The AA cell of a toy buggy is changed through the floor, and this part closes the hole. Datum: the deck's underside, at the opening's front edge; x rearward, z up.

- Opening: 53.6 mm long and 14.9 mm wide, in a deck 1.7 mm thick. Fixed keels continue its sides downward.
- Cell: IEC LR6, 14.5 mm at most, 23 g, its axis at z = 10, body from x = 4 to 53. It must not rattle or sag.
- Threaded insert: M2, 3 mm deep, flush with the deck at x = -4.7.
- Screw: M2 x 7 with 2.8 mm of thread at its tip and a 1.4 mm neck above. It has to stay in this part when undone.

Behind the opening the deck's top is free for 2 mm, beyond 4.6 mm from the centre line. Floor clearance leaves 15 mm below. A child opens it with a screwdriver. 50,000 a year.

One screw at the front and two tongues at the back hold the door, so the child has only one thing to undo. It is an ABS plate, 1.1 mm thick and 14.5 mm wide, with 0.2 mm to each keel.

The tongues hook 1.9 mm over the deck, and a lip between them bears from below. To unhook, the door slides forward by about 2 mm. So the upright edges that stand in the opening begin 3 mm behind its front.

Two cross ribs, cut to a radius of 7.25 mm, carry the cell. Short walls along both sides rise beside it.

The screw's boss is 5 mm across and reaches 4.2 mm below the deck. Its lowest 1.2 mm has a 1.7 mm hole, through which the thread is driven once. Above it a 2.3 mm bore, 3 mm deep, takes the 2.8 mm of thread when the screw is undone, so it hangs there and can't drop out.

The model, in FreeCAD:

```python
"""Cell door. Closes the bay from below. Two tongues hook over the deck; the screw, once undone, hangs by its thread in the boss. The brief's datum lies at x = 47.9, z = 23.3 here."""

import math
import FreeCAD as App
import Part
from FreeCAD import Vector

WALL = 1.5
DRAFT = 1
FINE_DRAFT = 0.5
EDGE_BREAK = 0.2
GAP = 0.1
ROOM = 0.3
CLEAR_D = 2.3
LEAD_IN = 0.3
DECK_LOW = 23.3
DECK_TOP = 25
BAY_Y = 7.45
AA_D = 14.3
AA_L = 50.3
AA_X = 51.8
AA_Z = 33.3
COVER_WINDOW_X = (60.8, 90)
COVER_WINDOW_L = 10
TONGUE_L = 2
HOOK_T = 1.3
CLIP_T = 0.3
CLIP_GAP = 2
CLIP_FACE = CLIP_GAP / 2 + CLIP_T
GUARD_PROUD = 0.6
SPRING_FITTED = 4.5
END_WALL_X = (AA_X - SPRING_FITTED - CLIP_T - CLIP_GAP / 2, AA_X + AA_L + CLIP_T + CLIP_GAP / 2)
BAY_X = (END_WALL_X[0] + CLIP_FACE + GUARD_PROUD, END_WALL_X[1] - CLIP_FACE - GUARD_PROUD)
DOOR_T, DOOR_Y, DOOR_SCREW_X, DOOR_BOSS_D, DOOR_TONGUE_W = 1.1, BAY_Y - EDGE_BREAK, 43.2, 5, 2.2
CRADLE_X, CRADLE_Y, CRADLE_TOP = (55, 97), 3.8, 29.2
CAPTIVE_L = 7
CAPTIVE_THREAD = 2.8
CAPTIVE_HOLE_D = 1.7
DOOR_BOSS_LOW = DECK_LOW - CAPTIVE_L + CAPTIVE_THREAD
SIDES = (-1, 1)


def flipped(points):
    return [(x, -y) for x, y in points]


def whole(half):
    """An outline from its right half."""
    return half + [p for p in flipped(half)[::-1] if p[1]]


def paired(x, y):
    return [(x, -y), (x, y)]


def prism(points, direction):
    """A closed polygon, extruded."""
    return Part.Face(Part.makePolygon([*points, points[0]])).extrude(direction)


def drafted_rib(x, y, length, width):
    """A rib on the door, centred on x and y, that narrows towards its top."""
    height = CRADLE_TOP - DECK_LOW
    inset = height * math.tan(math.radians(FINE_DRAFT))
    rib = Part.makeWedge(
        -length / 2, 0, -width / 2, -width / 2 + inset, -length / 2 + inset,
        length / 2, height, width / 2, width / 2 - inset, length / 2 - inset,
    )
    rib.rotate(Vector(0, 0, 0), Vector(1, 0, 0), 90)
    rib.translate(Vector(x, y, DECK_LOW))
    return rib


end, edge_y, tongue_y = BAY_X[1] - GAP, DOOR_Y - DOOR_T / 2, DOOR_Y - DOOR_TONGUE_W / 2
start, lip_y, hook = BAY_X[0] + TONGUE_L + 1, DOOR_Y - DOOR_TONGUE_W - ROOM, DECK_TOP + GAP

cell = Part.makeCylinder(AA_D / 2 + GAP, AA_L, Vector(AA_X, 0, AA_Z), Vector(1, 0, 0))
cradle = [drafted_rib(x, 0, DOOR_T, 2 * CRADLE_Y).cut(cell) for x in CRADLE_X]
cradle += [drafted_rib(*p, COVER_WINDOW_L, DOOR_T) for x in COVER_WINDOW_X for p in paired(x, edge_y)]

plate = whole([(DOOR_SCREW_X - DOOR_BOSS_D / 2 - GAP, DOOR_BOSS_D / 2), (BAY_X[0], DOOR_Y), (end, DOOR_Y), (end, lip_y), (end + TONGUE_L, lip_y)])
door = prism([Vector(x, y, DECK_LOW - DOOR_T) for x, y in plate], Vector(0, 0, DOOR_T))

edges = [
    Part.makeBox(end - start, DOOR_T, DECK_TOP - DECK_LOW, Vector(start, y - DOOR_T / 2, DECK_LOW))
    for _, y in paired(start, edge_y)
]

tip = end + TONGUE_L
tongue = [(end - WALL, DECK_LOW), (end, DECK_LOW), (end, hook), (tip - 2 * LEAD_IN, hook), (tip, hook + LEAD_IN), (tip, hook + HOOK_T), (end - WALL, hook + HOOK_T)]
tongues = [
    prism([Vector(x, side * tongue_y - DOOR_TONGUE_W / 2, z) for x, z in tongue], Vector(0, DOOR_TONGUE_W, 0))
    for side in SIDES
]

boss_h = DECK_LOW - DOOR_T - DOOR_BOSS_LOW
boss = Part.makeCone(
    DOOR_BOSS_D / 2 - boss_h * math.tan(math.radians(DRAFT)),
    DOOR_BOSS_D / 2,
    boss_h,
    Vector(DOOR_SCREW_X, 0, DOOR_BOSS_LOW),
)

door = door.multiFuse([*edges, *cradle, *tongues, boss]).removeSplitter()

screw_top, down = Vector(DOOR_SCREW_X, 0, DECK_LOW), Vector(0, 0, -1)
door = door.cut(Part.makeCylinder(CLEAR_D / 2, CAPTIVE_THREAD + EDGE_BREAK, screw_top, down))
door = door.cut(Part.makeCylinder(CAPTIVE_HOLE_D / 2, CAPTIVE_L, screw_top, down))

result = door
Part.show(result)
```
